- Keeps fingers out of a diesel engine's cooling fan while the machine's hatch is open.
- Datum: the fan's axis and the front face of its shroud.
- The shroud's opening is 380 mm in diameter. Four M5 threads, 12 deep, lie on a 398 mm circle, at 45 degrees to the vertical.
- The fan blades start 24 mm behind the shroud's face.
- A turning shaft of 50 mm diameter passes through the middle. It carries a 96 mm belt pulley that ends 23 mm in front of the shroud's face.
- The guard is fitted after shaft, pulley and fan are in place.
- Shaft, pulley and fan sway with the engine on its rubber mounts, while the shroud stands on the machine's floor. A jolt can move the shaft up to 7 mm off its axis at the guard.
- ISO 13857 asks for 20 mm distance behind slots up to 8 mm wide.
- About 0.9 m3/s of air must pass, with engine heat and vibration.
- 60 machines a year.

The pulley and the fan are both larger than the shaft between them, so no closed ring can be slipped over. The guard is therefore two equal halves that come in from the sides. One drawing serves both, turned by 180 degrees.

Each half is cut from 2 mm DC01 sheet. Fourteen rings of slots, 8 mm wide at 11 mm pitch, leave bars of only 3 mm for the air to pass. Measured from the guard's outer face the blades are 26 mm away, more than the 20 that the standard asks for. Spokes 4 mm wide every 30 degrees tie the bars together.

The hole in the middle is 66 mm, which leaves 8 mm round the shaft. A 5 mm bar stiffens each half along the seam, where a 2 mm gap remains. Two ears with 5.5 mm holes fix each half to the shroud.

The part in FreeCAD (millimetres):

```python
"""Fan guard. One of two halves. Its slots are 8 wide and 26 from the blades, where ISO 13857 asks for 20."""

import math
import FreeCAD as App
import Part
from FreeCAD import Vector

CLEAR = {3: 3.4, 5: 5.5, 6: 6.6, 8: 9, 10: 11, 12: 13.5, 16: 17.5}
SKIN = 2
FAN_GUARD_D, FAN_GUARD_PCD, FAN_GUARD_HOLE, FAN_GUARD_SLOT, FAN_GUARD_RINGS, FAN_GUARD_SPOKES = 392, 398, 66, 8, range(42, 186, 11), 12


def circle_of(count, pcd, start=0):
    return [(pcd / 2 * math.cos(a), pcd / 2 * math.sin(a)) for a in (math.radians(start + k * 360 / count) for k in range(count))]


def disc(radius, x=0, y=0):
    """A disc of the sheet's thickness, with its seam on the -x side."""
    shape = Part.makeCylinder(radius, SKIN)
    shape.Placement = App.Placement(Vector(x, y, 0), App.Rotation(Vector(0, 0, 1), 180))
    return shape


GUARD_EARS = circle_of(4, FAN_GUARD_PCD, 45)

bar = 4
half = Part.makeBox(FAN_GUARD_D, 2 * FAN_GUARD_D, SKIN, Vector(1, -FAN_GUARD_D, 0))
piece = disc(FAN_GUARD_D / 2).multiFuse([disc(9, x, y) for x, y in GUARD_EARS])
piece = piece.common(half).removeSplitter()

# Ring slots, interrupted by the spokes and by the wide bar along the split
spoke = Part.makeBox(FAN_GUARD_D / 2 - 2, bar, SKIN, Vector(0, -bar / 2, 0))
bars = [spoke.rotated(Vector(0, 0, 0), Vector(0, 0, 1), k * 360 / FAN_GUARD_SPOKES) for k in range(FAN_GUARD_SPOKES)]
bars.append(Part.makeBox(3 * bar, FAN_GUARD_D - 2, SKIN, Vector(-3 * bar / 2, 1 - FAN_GUARD_D / 2, 0)))
for radius in FAN_GUARD_RINGS:
    ring = disc(radius + FAN_GUARD_SLOT / 2).cut(disc(radius - FAN_GUARD_SLOT / 2))
    piece = piece.cut(ring.cut(bars))

piece = piece.cut(disc(FAN_GUARD_HOLE / 2))
for x, y in GUARD_EARS:
    piece = piece.cut(disc(CLEAR[5] / 2, x, y))

result = piece
Part.show(result)
```
